- Keeps wash water off a robot's shoulder drive, which hangs under a base plate.
- Datum: the motor's axis. Lengths run along it from the arm's plane; heights are from the axis.
- Inside: a reducer flange of 118 mm at 65 to 72, and an 80 mm square motor from 150 to 340.
- Above: the base plate's flat underside, at height 80. Its rounded end reaches 450.
- Front: a bracket face at 65. Two cheeks slope from height 20 at 65 to height 80 at 113. Below the axis a half rim of 69 mm radius runs from 65 to 84, with an M4 thread on each side at 74.5, 20° below horizontal.
- Rear: a stay with its face at 445.5 under the plate, leaning 5.5° inward as it goes down. It has M4 threads at heights 66 and 42.
- A sponge strip, 3 mm free and 2 mm squeezed, seals the edge.
- 90 needed a year.

Ninety light shells a year don't pay for an injection mould, but they do pay for one simple male tool. So the cover is vacuum-formed from white ABS with a 2.5 mm wall.

The process shapes it. The shell is one deep tray, open at the top and the front, and its flanks lean outward all the way up so that it lifts off the tool. The rear end leans too, as the stay does.

After forming, the edge is trimmed 2 mm short of the base plate and the bracket, which is the squeezed height of the sponge. The corner for the sloping cheeks is milled. At the front the shell passes over the rim with 0.5 mm of play. Four 5 mm holes take M4 screws, two at each end, so the shell can shift a little as it seats. The belly drops to 116 mm below the axis near the motor's rear.

CAD program (build123d, mm):

```python
"""Drive cover. The motor's axis is z, from the arm's plane, and y is up; s is a length along z."""

from functools import cache
from math import acos, atan2, cos, degrees, pi, radians, sin, tan
from typing import NamedTuple
from build123d import *

BASE_UNDER = 80
BRACKET_BACK = 65
CHEEK_FROM = 20
CHEEK_S = 113
RIM_S = 84
RIM_SCREW_ANGLE = 20
COVER_WALL, COVER_PIVOT = 2.5, 95
COVER_GAP = 2
COVER_ROWS = [  # the flank leans out all the way up
    (50, 50, -72, 77, 72, 72), (72, 72, -72, 77.5, 72, 72), (95, 95, -72, 78, 72, 72), (140, 140, -72, 80, 72, 72), (185, 185, -74, 82, 73, 74),
    (230, 230, -87, 85, 76, 84), (275, 275, -106, 88, 80, 100), (315, 320, -116, 90, 84, 112), (338, 365, -114, 92, 86, 122),
    (348, 407, -94, 92, 88, 140), (353, 435, -50, 93, 89, 153), (355, 443, 4, 94, 89, 123), (357, 446, 56, 93, 90, 98), (357, 448, 95, 94, 93, 80)]
FACET = ((446, 30), (418, -80))  # s and height of two points of the flat on the cover's tip
TIP_SCREWS = (66, 42)
TIP_S = 448.6
TIP_DRAFT = 5.5
X = Vector(1, 0, 0)
Z = Vector(0, 0, 1)
PITCH = {3: 0.5, 4: 0.7, 5: 0.8, 6: 1, 8: 1.25, 10: 1.5, 12: 1.75, 16: 2, 20: 2.5}


class Drilling(NamedTuple):
    """A hole from its mouth along its way. kind: drill, tap or ream; seat: a counterbore's diameter and depth."""
    at: tuple
    way: Vector
    d: float
    depth: float
    kind: str = "drill"
    blind: bool = False
    seat: tuple = None
    fine: float = None

    @property
    def pitch(self):
        return self.fine or PITCH[self.d]

    @property
    def drilled(self):
        """Diameter and depth of the drilling under a thread or a reamer."""
        if self.kind == "tap":
            return round(self.d - self.pitch + 0.01, 1), self.depth + 2.5 * self.pitch * self.blind
        return (round(self.d - 0.2, 1), self.depth + self.blind) if self.kind == "ream" else (self.d, self.depth)


RIM_WAYS = [Vector(s * cos(radians(RIM_SCREW_ANGLE)), -sin(radians(RIM_SCREW_ANGLE)), 0) for s in (-1, 1)]
RIM_MIDDLE = Z * (BRACKET_BACK + RIM_S) / 2
TIP_WAY = Vector(0, -sin(radians(TIP_DRAFT)), cos(radians(TIP_DRAFT)))
TIP_POINTS = [Vector(0, y, TIP_S - (BASE_UNDER - y) * tan(radians(TIP_DRAFT))) for y in TIP_SCREWS]
COVER_HOLES = [Drilling(tuple(p + way), -way, 5, COVER_WALL + 2) for p, way in [*[(RIM_MIDDLE + w * COVER_ROWS[0][4], w) for w in RIM_WAYS], *[(p, TIP_WAY) for p in TIP_POINTS]]]


def drill(holes):
    """Cuts the holes from the part being built."""
    tools = []
    for h in holes:
        mouth = Plane(h.at, z_dir=h.way)
        tools += [Solid.make_cylinder(d / 2, depth + 1, mouth.offset(-1)) for d, depth in {(h.d, h.depth), h.drilled, h.seat or h.drilled} if d >= h.d or h.blind]
    for tool in tools:
        add(tool, mode=Mode.SUBTRACT)


def tangent_point(point, centre, r, side):
    """Where a line from the point touches the circle."""
    to = Vector(*point) - Vector(*centre)
    return Vector(*centre) + to.normalized().rotate(Axis.Z, side * degrees(acos(r / to.length))) * r


CHEEK_SLOPE = Plane((0, CHEEK_FROM, BRACKET_BACK), x_dir=X, z_dir=(0, BRACKET_BACK - CHEEK_S, BASE_UNDER - CHEEK_FROM))


def cover_section(row, before, after, wall):
    """A U with leaning flanks and an elliptic belly, from the pivot line above the cover down to its keel."""
    top, keel = Vector(0, COVER_PIVOT, row[0]), Vector(0, row[2], row[1])
    down = (keel - top).normalized()
    run = Vector(0, after[2] - before[2], after[1] - before[1]).normalized()
    sink = wall / max(down.cross(run).length, 0.7)
    depth, half, belly, curve = (keel - top).length - sink, row[3] - wall, row[4] - wall, row[5] - sink
    touch = tangent_point((half / belly, (depth - curve) / curve), (0, 0), 1, -1)
    start = atan2(touch.Y, touch.X)
    flank = [Vector(half, 0)] + [Vector(belly * cos(t), depth - curve - curve * sin(t)) for t in (start - (start + pi / 2) * k / 60 for k in range(61))]
    side = Wire.make_polygon(flank, close=False)
    points = [side.position_at(k / 12) for k in range(13)]
    points = [top + X * p.X + down * p.Y for p in points] + [top - X * p.X + down * p.Y for p in points[-2::-1]]
    skin = Edge.make_spline(points, parameters=list(range(25)))
    return Wire([*[skin.trim(k / 3, (k + 1) / 3) for k in range(3)], Edge.make_line(points[-1], points[0])])


@cache
def cover_body(wall):
    """The outside of a cover, or with its wall the room inside; it runs past the cover's two open sides."""
    last = len(COVER_ROWS) - 1
    sections = [cover_section(row, COVER_ROWS[max(k - 1, 0)], COVER_ROWS[min(k + 1, last)], wall) for k, row in enumerate(COVER_ROWS)]
    (s0, y0), (s1, y1) = FACET
    with BuildPart() as part:
        add(Solid.make_loft(sections))
        split(bisect_by=Plane((0, y0, s0), z_dir=(0, s1 - s0, y0 - y1)).offset(-wall), keep=Keep.BOTTOM)
    return part.part


def trim_to_seat(gap):
    """Cuts the part being built back to that far from the base plate, the bracket and its cheeks."""
    split(bisect_by=Plane.ZX.offset(BASE_UNDER - gap), keep=Keep.BOTTOM)
    split(bisect_by=Plane.XY.offset(BRACKET_BACK + gap))
    split(bisect_by=CHEEK_SLOPE.offset(gap))


@cache
def make_drive_cover():
    with BuildPart() as part:
        add(cover_body(0))
        trim_to_seat(COVER_GAP)
        add(cover_body(COVER_WALL), mode=Mode.SUBTRACT)
        drill(COVER_HOLES)
    return part.part


result = make_drive_cover()
```
